This shaft turns the belt pulley of a linear axis from a coupling at one end. Distances are from the pulley's mid-plane, positive toward the coupling.
- The aluminium pulley is 26 mm wide with a 13 mm bore, between two 1.2 mm flanges. It must not slip at 3.6 N m.
- Bearings are 12 x 28 x 8 mm. The locating one has its inner face at +19; the other's is at -17.8, behind a loose 13.1 mm bore spacer that starts at -14.2.
- The coupling's 12 mm clamp hub spans +33.8 to +50.7 on one axis and +39.0 to +55.2 on the other. The shaft must not enter the disc gap beyond either.
- A cap closes the other side at -27.5.
- The belt pulls sideways with 600 N at the pulley.
- 1,000 a year.

With 600 N between bearings about 45 mm apart, the bending moment is about 6.7 N m. On the 13 mm seat that makes 31 MPa, easy for C45. Torque adds 12 MPa at the thinnest place, an 11.6 mm grinding relief.

The shaft is turned, then its journals and stub are ground. One 16 mm collar, from 14.2 to 19 mm, locates everything: pulley and flanges stack against one face, the locating bearing against the other. The pulley seat is 13.03 mm, so the pulley is pressed on without a keyway to weaken it. The seat runs on to -16.5 mm, which centres the spacer and stops short of the bearing.

Journals are 12.01 mm for a light press in the bearings. The stub is 11.98 mm, so the clamp hub slides on. It ends at 50 mm: short of the nearer disc gap by 0.7 mm, and 11 mm into the farther hub. The plain end stops 0.5 mm before the cap.

The model, in FreeCAD:

```python
"""Drive shaft."""

import FreeCAD as App
import Part
from FreeCAD import Vector

LEAD_IN = 0.5
SHAFT_D = 12
BEARING_W = 8
BEARING_X = 19  # the locating bearing's inner face
JOURNAL_D = SHAFT_D + 0.01
STUB_D = SHAFT_D - 0.02
JOURNAL_END = BEARING_X + BEARING_W
PULLEY_W = 26
PULLEY_BORE = 13
FLANGE_T = 1.2
COLLAR_D, COLLAR_X, RELIEF = 16, PULLEY_W / 2 + FLANGE_T, (11.6, 1.3)
PULLEY_SEAT = PULLEY_BORE + 0.03
SEAT_END = 16.5
SEAT_LEAD = 0.4
DRIVE_STUB = 50
IDLER_STEPS = [(JOURNAL_D, -JOURNAL_END, -SEAT_END), (PULLEY_SEAT, -SEAT_END, COLLAR_X), (COLLAR_D, COLLAR_X, BEARING_X), (JOURNAL_D, BEARING_X, JOURNAL_END)]  # diameter, from, to
DRIVE_STEPS = [*IDLER_STEPS, (STUB_D, JOURNAL_END, DRIVE_STUB)]


def ring(outside, inside, width):
    return Part.makeCylinder(outside / 2, width).cut(Part.makeCylinder(inside / 2, width))


steps = DRIVE_STEPS

cylinders = [Part.makeCylinder(diameter / 2, end - start, Vector(0, 0, start)) for diameter, start, end in steps]
shaft = cylinders[0].multiFuse(cylinders[1:]).removeSplitter()

rims = sorted([e for e in shaft.Edges if isinstance(e.Curve, Part.Circle)], key=lambda e: e.CenterOfMass.z)
shaft = shaft.makeChamfer(LEAD_IN, [rims[0], rims[-1]])

seat_rims = [e for e in shaft.Edges if isinstance(e.Curve, Part.Circle) and abs(e.CenterOfMass.z + SEAT_END) < 0.01]
shaft = shaft.makeChamfer(SEAT_LEAD, [max(seat_rims, key=lambda e: e.Curve.Radius)])

shaft = shaft.cut(ring(COLLAR_D, *RELIEF).translated(Vector(0, 0, BEARING_X)))

result = shaft.removeSplitter()
Part.show(result)
```
